Four of these lobes, 90 degrees apart, make up the circularly polarised antenna that sends a drone's live picture at 1.2 GHz, where a wavelength is 250 mm. Each is a closed loop about one wavelength long, starting and ending at the feed. From the feed's centre, one end runs out level through a 1.1 mm hole in the shield collar and stops 1.5 mm from the centre. The other rises at 45 degrees through a 1.1 mm notch in the tip and stops 3 mm from the centre. Both ends are soldered. Seen square on, the two ends leave the centre at right angles. The lobe holds itself up in the propellers' wash and should bend rather than break when the craft is packed. Yearly need: 400.

Brass wire solders well, springs a little and can be bent back by hand, so I take 1 mm C260, which enters the 1.1 mm holes. It is bent cold and then tinned for soldering.

The loop is flat: two straight spokes at right angles, joined by a quarter circle of 75 mm radius. The 45 degree lean comes from how it is soldered into the feed, so the bending needs only one plane. The bends between spokes and arc have a 2 mm centreline radius, twice the wire's thickness, which soft brass takes without cracking. Along its centreline the wire measures 71.5 + 70 + 113.7 + 6.4 = about 262 mm, some 5% over the free-space wavelength, so the match at 1.2 GHz has to be measured. The spokes end at 1.5 and 3 mm from the centre, as the two poles need.

The model, in CadQuery:

```python
"""Antenna lobe."""

import math
import cadquery as cq

LOBE_ENDS = (1.5, 3)
LOBE_R = 75
LOBE_WIRE = 1
LOBE_BEND = 2


def polar(radius, angle):
    return radius * math.cos(math.radians(angle)), radius * math.sin(math.radians(angle))


def lobe_turn():
    """The angle at the feed point between a spoke and the middle of its bend, and the spoke's length to that bend."""
    return math.degrees(math.asin(LOBE_BEND / (LOBE_R - LOBE_BEND))), math.sqrt((LOBE_R - LOBE_BEND) ** 2 - LOBE_BEND ** 2)


angle, spoke = lobe_turn()
path = (
    cq.Workplane("XY")
    .moveTo(LOBE_ENDS[0], 0)
    .lineTo(spoke, 0)
    .tangentArcPoint(polar(LOBE_R, angle), relative=False)
    .threePointArc(polar(LOBE_R, 45), polar(LOBE_R, 90 - angle))
    .tangentArcPoint((0, spoke), relative=False)
    .lineTo(0, LOBE_ENDS[1])
    .wire()
)
lobe = cq.Workplane("YZ").workplane(offset=LOBE_ENDS[0]).circle(LOBE_WIRE / 2).sweep(path)

result = lobe
```
